Two pump ports in the elbow of a painting robot stay closed until a customer fits pumps. Design the cap for one port.

- Datum: the flat outer face of an 8 mm aluminium plate, with the port's 30 mm bore through it.
- Round the bore is a recess 53 mm across and 1.6 mm deep. It holds a ring of solid FKM rubber, 2 mm thick, 52 mm outside and 30 mm inside, with three 4.5 mm screw holes; the cap must squeeze the ring flush with the face and then stop on metal.
- Three M4 threads lie on a 43 mm circle.
- A flush M16 plug, 8 mm long, goes into the cap's centre from outside.
- Inside pressure is up to 4 kPa; outside there are solvent mist and wiping cloths.
- 800 a year.

The load is slight: 4 kPa over a 53 mm disc is 9 N. Solvent and frequent wiping matter more, so I use acetal, which needs no coating. It is turned from rod, then drilled and tapped.

The flange is 56 mm across, 3 mm more than the recess. It is meant to land on a ring of metal 1.5 mm wide, so that it can't over-squeeze the rubber. It is 5 mm thick, with a 1 mm chamfer where a cloth would catch. Three 4.5 mm holes take the screws.

A spigot of 29.4 mm reaches 5 mm into the port. It centres the cap with 0.3 mm of play all round. It also makes the middle 10 mm thick, so the M16 thread holds the whole 8 mm plug. The flange alone would hold only 5 mm of it. Round the thread, the spigot keeps a wall of 6.7 mm.

For the flange to reach the metal, the rubber ring has to be narrower than the brief's. Solid rubber keeps its volume: a ring 52 mm outside has 2740 mm³, but recess, spigot and screws leave room for only 2380 mm³, so the cap would stop about 0.2 mm short of the metal. I have asked the ring's designer for one 30 mm inside and 36 mm outside, still 2 mm thick, without screw holes. The ring must be changed before the caps are made. The new one has only 620 mm³. Squeezed to 1.6 mm, it spreads to about 37.4 mm and stays clear of the screws, whose threads are sealed with thread locker.

The model, in FreeCAD, is of the cap alone:

```python
"""Port cap."""

import math
import FreeCAD as App
import Part
from FreeCAD import Vector

LEAD = 0.5
CLEAR = {3: 3.4, 4: 4.5, 5: 5.5, 6: 6.6, 8: 9, 10: 11, 12: 13.5, 20: 22}


def polar(r, angle):
    return r * math.cos(math.radians(angle)), r * math.sin(math.radians(angle))


def bolt_circle(r, count, start=0):
    return [polar(r, start + 360 * k / count) for k in range(count)]


def drill(x, y, z, d, depth):
    """A round hole of diameter d, going down from z."""
    return Part.makeCylinder(d / 2, depth, Vector(x, y, z), Vector(0, 0, -1))


def chamfer_rim(shape, z, size):
    """Chamfers the edges that lie at height z."""
    rim = [e for e in shape.Edges if abs(e.CenterOfMass.z - z) < 1e-4]
    return shape.makeChamfer(size, rim)


PUMP_PORT_R = 15
PORT_CAP_R = 28
PORT_CAP_T = 5
PORT_CAP_BOLTS = bolt_circle(21.5, 3, 90)


def make_port_cap():
    flange = chamfer_rim(Part.makeCylinder(PORT_CAP_R, PORT_CAP_T), PORT_CAP_T, 1)
    spigot = Part.makeCylinder(PUMP_PORT_R - 0.3, 5, Vector(0, 0, -5))
    spigot = chamfer_rim(spigot, -5, LEAD)

    holes = [drill(x, y, PORT_CAP_T, CLEAR[4], PORT_CAP_T + 1) for x, y in PORT_CAP_BOLTS]
    holes.append(drill(0, 0, PORT_CAP_T, 16, 14))  # tapped M16, right through

    return flange.fuse(spigot).removeSplitter().cut(holes)


result = make_port_cap()
Part.show(result)
```
